A robot's carton gripper has a horizontal top plate. At each end a bracket hangs from it: one carries an air cylinder, the other backs up the fixed jaw. Make one part for both, 600 a year.

Datum is the top plate's underside and the bracket's outer upright face. The top plate begins 60 mm inward. Its M8 threads are at 78 and 122 mm, 33 mm to each side of the centre line.

The cylinder bolts to the outer face with four M10 on a 72 mm square, centred 151 mm down; its 25 mm rod passes through. At the other end a 25.8 mm spigot enters at the same point.

The force there is 2.5 kN outward, on every grip. A sensor stands 51 mm from the centre line. Lower than 90 mm down, the open jaw comes to 44 mm inward, and the 38 mm round coupling between it and the rod to 22 mm. The bracket rides on the arm, so keep it light.

Force and seat meet at a right angle, so I saw a length of aluminium angle and drill it. A weldment would need straightening, and a casting a pattern.

The angle is 6061-T6, 140 x 200 mm and 20 mm thick, with an 8 mm root radius. The 100 mm length passes the sensor with 1 mm to spare. The long leg hangs down and holds the 72 mm bolt square; the short one reaches past the second row of screws.

The 2.5 kN acts 141 mm below the middle of the short leg, a moment of 353 N m. At the first screw row two 9 mm holes leave 82 mm of width, and the stress is about 65 MPa. That suits an alloy that sees this on every grip. The bracket does flex a little, so the cylinder's rod needs a joint that allows it.

One 26 mm hole clears the rod and takes the spigot. The four around it are 11 mm.

The part in CadQuery (millimetres):

```python
"""Cylinder hanger."""

import cadquery as cq

TOP_T = 12
HANGER = (140, 200, 20, 100)
HANGER_SCREWS = (66, 44)
HANGER_ROOT = 8  # the radius inside the hanger
RAM_Z = -163
RAM_ROD = 25
RAM_HOLES = 72


def angle_bar(flat, drop, wall, length, root=0):
    """Along x, its heel on the axis, one leg toward +y and one down."""
    bar = (
        cq.Workplane("YZ")
        .polyline([(0, 0), (flat, 0), (flat, -wall), (wall, -wall), (wall, -drop), (0, -drop)])
        .close()
        .extrude(length / 2, both=True)
    )
    if root:
        bar = bar.edges(cq.selectors.NearestToPointSelector((0, wall, -wall))).fillet(root)
    return bar


bar = angle_bar(*HANGER, HANGER_ROOT)
result = (
    bar.copyWorkplane(cq.Workplane("XY", origin=(0, 100, 0)))
    .rarray(*HANGER_SCREWS, 2, 2)
    .hole(9, HANGER[2])
    .copyWorkplane(cq.Workplane("XZ", origin=(0, 0, RAM_Z + TOP_T)))
    .pushPoints([(0, 0)])
    .hole(RAM_ROD + 1, HANGER[2])
    .copyWorkplane(cq.Workplane("XZ", origin=(0, 0, RAM_Z + TOP_T)))
    .rarray(RAM_HOLES, RAM_HOLES, 2, 2)
    .hole(11, HANGER[2])
)
```
